The mains supply of an unattended kiosk enters through its back panel beside the water bottles, and this cover must keep fingers and splashes off the live terminals inside. In mm from its centre on the panel's inner face, seen from the front, the cord comes in at x −90, a switch sits at −35, fuses at 10 and 45 and an earth stud at 90, all at one height; the deepest reaches 31 mm inward, and the cord needs 58 mm for its bend. Two M4 studs at x ±130 stand 10 mm out of the panel to hold it, three leads of 3 mm leave upward through a 40 mm grommet with a 34 mm bore, within 80 mm of the panel a bottle's shoulder rises to 58 mm below the centre, its neck stands 130 mm from the panel, and 200 are needed a year.

Five-sided and open only toward the panel, the box measures 230 × 90 × 70 mm outside. The 68.5 mm of inside depth clears the cord's bend by about 10 mm. Its lower edge, 45 mm below centre, stays above the bottle's shoulder.

It is cut by laser from 1.5 mm galvanised sheet and folded. Nobody sees it, so the zinc is finish enough. Four walls fold from one blank, and their corners stay open by less than 3 mm: too little for a finger, and no welding is needed.

Two ears reach out to the studs, so the cover is released by two nuts. The grommet's hole is in the top wall, 30 mm right of centre, so a leaking bottle below cannot run in through it. The 40 mm grommet planned there would let a finger in: its 34 mm bore is nearly empty around the three leads, and the fuses' live terminals lie about 40 mm straight below. So the hole is only 14 mm, for a grommet of 10 mm bore, which the wiring's designer is asked to fit instead. The three leads bunch to 6.5 mm and pass it, and the 3.5 mm left over admits no finger.

The part in FreeCAD (millimetres):

```python
"""Inlet box. Shuts the terminals of cord, switch and fuses off from the bottle bay; the leads leave through its top."""

import math

import FreeCAD as App
import Part
from FreeCAD import Vector

DOWN = Vector(0, 0, -1)
FORE = Vector(0, -1, 0)
BOTH = (-1, 1)
CLEAR = {3: 3.4, 4: 4.5, 5: 5.5, 6: 6.6, 8: 9}  # ISO 273 clearance holes
SKIN = 1.5
INLET_BOX = (230, 90, 70)
INLET_EAR = 130
INLET_OUTLET = 30
INLET_HOLE = 14  # for a grommet of 10 mm bore, which passes the leads but no finger


def drill(points, way, d, depth):
    """Tools for holes from these points."""
    return [Part.makeCylinder(d / 2, depth, at, way) for at in points]


def rounded(points, radii):
    """Face within these points, each corner rounded to its radius."""
    starts, ends, arcs = [], [], []
    for i, (p, radius) in enumerate(zip(points, radii)):
        if not radius:
            starts.append(p)
            ends.append(p)
            arcs.append(None)
            continue
        u = (points[i - 1] - p).normalize()
        v = (points[(i + 1) % len(points)] - p).normalize()
        angle = u.getAngle(v) / 2
        start, end = p + u * (radius / math.tan(angle)), p + v * (radius / math.tan(angle))
        middle = p + (u + v).normalize() * (radius / math.sin(angle) - radius)
        starts.append(start)
        ends.append(end)
        arcs.append(Part.Arc(start, middle, end).toShape())
    edges = []
    for i, arc in enumerate(arcs):
        edges.append(Part.LineSegment(ends[i - 1], starts[i]).toShape())
        if arc:
            edges.append(arc)
    return Part.Face(Part.Wire(edges))


def folded(path, normal, width, t, r=None):
    """Bent sheet, width to each side of its path: one face follows the path, the metal lies to its left, bends have inside radius r."""
    r, outer = r or t, [Vector(*p) for p in path]
    normals = [normal.cross(b - a).normalize() for a, b in zip(outer, outer[1:])]
    inner = [p + (a + b) * (t / (1 + a.dot(b))) for p, a, b in zip(outer, [normals[0], *normals], [*normals, normals[-1]])]
    bends = [(r + t, r) if a.cross(b).dot(normal) > 0 else (r, r + t) for a, b in zip(normals, normals[1:])]
    outer_radii = [0, *[p for p, q in bends], 0]
    inner_radii = [0, *[q for p, q in bends], 0]
    section = rounded(outer + inner[::-1], outer_radii + inner_radii[::-1])
    return section.translated(normal * -width).extrude(normal * (2 * width))


(half, high, deep), bend = (INLET_BOX[0] / 2, INLET_BOX[1] / 2, INLET_BOX[2]), 2 * SKIN + 0.5

tray = folded(
    [(-INLET_EAR - 10, -SKIN, 0), (-half, -SKIN, 0), (-half, -deep, 0), (half, -deep, 0), (half, -SKIN, 0), (INLET_EAR + 10, -SKIN, 0)],
    Vector(0, 0, 1), high - bend, SKIN)
walls = folded(
    [(0, 0, high), (0, -deep, high), (0, -deep, -high), (0, 0, -high)],
    Vector(1, 0, 0), half - bend, SKIN)
part = tray.fuse(walls).removeSplitter()

holes = drill([Vector(s * INLET_EAR, 0, 0) for s in BOTH], FORE, CLEAR[4], SKIN)
holes += drill([Vector(INLET_OUTLET, -deep / 2, high)], DOWN, INLET_HOLE, SKIN)
for hole in holes:
    part = part.cut(hole)

result = part
Part.show(result)
```
